Engine and alternator of our generator set stand on eight rubber mounts. Each mount needs a firm seat on the base that its screws can hold in.

Datum is the centre of the seat's upper face. The mount has a flange of 180 x 180 mm, 6 mm thick, with four 13.5 mm holes on a square of 140 mm. M12 x 20 screws come down through them. Four of the seats lie on bearers 180 mm wide, whose top is flat over 144 mm. The other four close the top of hollow columns, 174 x 170 mm outside with 6 mm walls. Neither kind of support is drilled, and I don't want nuts underneath. All supports are mild steel.

In normal running a mount carries about 600 kg. A short circuit at the alternator twists the machines, and then a mount may press down with 19 kN or pull up with 7.1 kN. Some oil may reach the seats. Quantity: 480 a year.

The seat must provide the thread that the supports lack. A square of S235 plate does it: laser-cut, drilled and tapped M12 in four places on the 140 mm square, then welded on and painted with the base.

Thickness follows from the screws. Of their 20 mm, 6 are in the mount's flange, so 14 reach into the pad. At 15 mm thick it uses all of that thread, and the tips stay 1 mm short of the undrilled bearer. In a thinner pad of 12 mm they would strike the bearer before they clamped. The upward pull of 7.1 kN is only 1.8 kN a screw, on more than one diameter of thread.

At 180 x 180 mm the pad supports the whole flange. On a column it projects by 3 mm on two sides and 5 on the others, a ledge for the weld. The threads lie inside the column's walls, at least 3 mm clear of them. The corners have 8 mm radius.

The model, in build123d:

```python
"""Mount pad."""

from build123d import *

PAD = 180
PAD_T = 15
MOUNT_HOLES = 140
ADD, CUT = Mode.ADD, Mode.SUBTRACT
X, Y, Z = Vector(1, 0, 0), Vector(0, 1, 0), Vector(0, 0, 1)
WAY = {"X": X, "Y": Y, "Z": Z}
SIDES = (-1, 1)
CENTRE = ((0, 0),)


def corners_of(w, h, at=(0, 0)):
    return [(at[0] + i * w / 2, at[1] + k * h / 2) for i in SIDES for k in SIDES]


def plane_at(axis, at):
    return {"X": Plane.YZ.offset(at), "Y": Plane.XZ.offset(-at), "Z": Plane.XY.offset(at)}[axis]


def rounds(axis, a, b, d, centres=CENTRE, bore=0, mode=ADD):
    with BuildSketch(plane_at(axis, min(a, b))) as sketch:
        with Locations(*centres):
            Circle(d / 2)
            if bore:
                Circle(bore / 2, mode=CUT)
    extrude(sketch.sketch, abs(b - a), dir=WAY[axis], mode=mode)


def drill(axis, a, b, d, centres=CENTRE):
    rounds(axis, a, b, d, centres, mode=CUT)


def pads(axis, a, b, w, h, centres=CENTRE, r=0, mode=ADD):
    with BuildSketch(plane_at(axis, min(a, b))) as sketch:
        with Locations(*centres):
            RectangleRounded(w, h, r) if r else Rectangle(w, h)
    extrude(sketch.sketch, abs(b - a), dir=WAY[axis], mode=mode)


with BuildPart() as part:
    pads("Z", -PAD_T, 0, PAD, PAD, r=8)
    drill("Z", -PAD_T, 0, 12, corners_of(MOUNT_HOLES, MOUNT_HOLES))

result = part.part
```
